What it does: keeps a coil's wire off the steel on one side of a stator tooth, in a 200 V servo motor.

- Datum: motor axis, tooth centre line and middle of the stack. x runs outward along the tooth.
- Steel: stack 21 mm long. Tooth flank at y 2, from x 14.6 to 23.5. The yoke's inner face is at x 23.5, out to the slot's middle plane at 15°. The tooth's shoe reaches y 2.8 at x 13.9.
- Coil: its inside lies at y 2.23.
- A 0.2 mm separator film stands in the slot's middle plane and must slide in afterwards.
- Creepage from wire to steel at the stack's ends: at least 2 mm.
- Winding at 90 °C, later filled with resin.
- 1,200,000 a year, so seconds of labour count.

Only 0.23 mm lies between tooth and coil, which rules out a moulded wall. I use 0.2 mm polyester film, die-cut and folded hot.

The film is unbroken and 25 mm long, so it stands 2 mm past each end of the stack. With its own thickness the path from wire to steel is 2.2 mm.

Three folds shape it. A toe turns out behind the shoe to y 3.7, 0.9 mm beyond the steel. The middle covers flank and yoke. A 2 mm lip turns back along the slot's middle plane. The lip stays 0.15 mm from that plane, so two facing liners leave a 0.3 mm gap for the 0.2 mm separator.

Folding one crease at a time would cost far too much labour. All three should be made in one stroke.

The model, in CadQuery:

```python
"""Slot liner. z = 0 is the middle of the stack."""

import math
import cadquery as cq

SLOTS, SHEETS, SHEET_T = 12, 60, 0.35  # the die interlocks the sheets and counts them to a height within 0.2
STACK = SHEETS * SHEET_T
YOKE_X = 23.5
TOOTH_W = 4
NECK_X = 14.6
FILM_T, FILM_PLAY, LINER_OUT, LINER_TOE, LINER_LIP = 0.2, 0.05, 2, 3.7, 2


def tan(degrees):
    return math.tan(math.radians(degrees))


def polar(radius, degrees):
    return radius * math.cos(math.radians(degrees)), radius * math.sin(math.radians(degrees))


def liner_corners(inset=0):
    """The liner's back: toe behind the shoe, flank of the tooth, yoke, and a lip along the separator."""
    half = 180 / SLOTS
    neck_x, flank_y, yoke_x = NECK_X + inset, TOOTH_W / 2 + inset, YOKE_X - inset
    heel = (yoke_x, yoke_x * tan(half) - (FILM_T / 2 + FILM_PLAY + inset) / math.cos(math.radians(half)))
    lip = LINER_LIP - inset / tan((90 - half) / 2)  # both sides of the film end square
    return [(neck_x, LINER_TOE), (neck_x, flank_y), (yoke_x, flank_y), heel, tuple(a - b for a, b in zip(heel, polar(lip, half)))]


back, front = liner_corners(), liner_corners(FILM_T)

liner = cq.Workplane("XY").polyline(back + front[::-1]).close().extrude(STACK / 2 + LINER_OUT, both=True)

# the film bends around the same centres on both sides
for corners, radius in ((back[1:4], 2 * FILM_T), (front[1:4], FILM_T)):
    for x, y in corners:
        liner = liner.edges(cq.selectors.NearestToPointSelector((x, y, 0))).fillet(radius)

result = liner
```
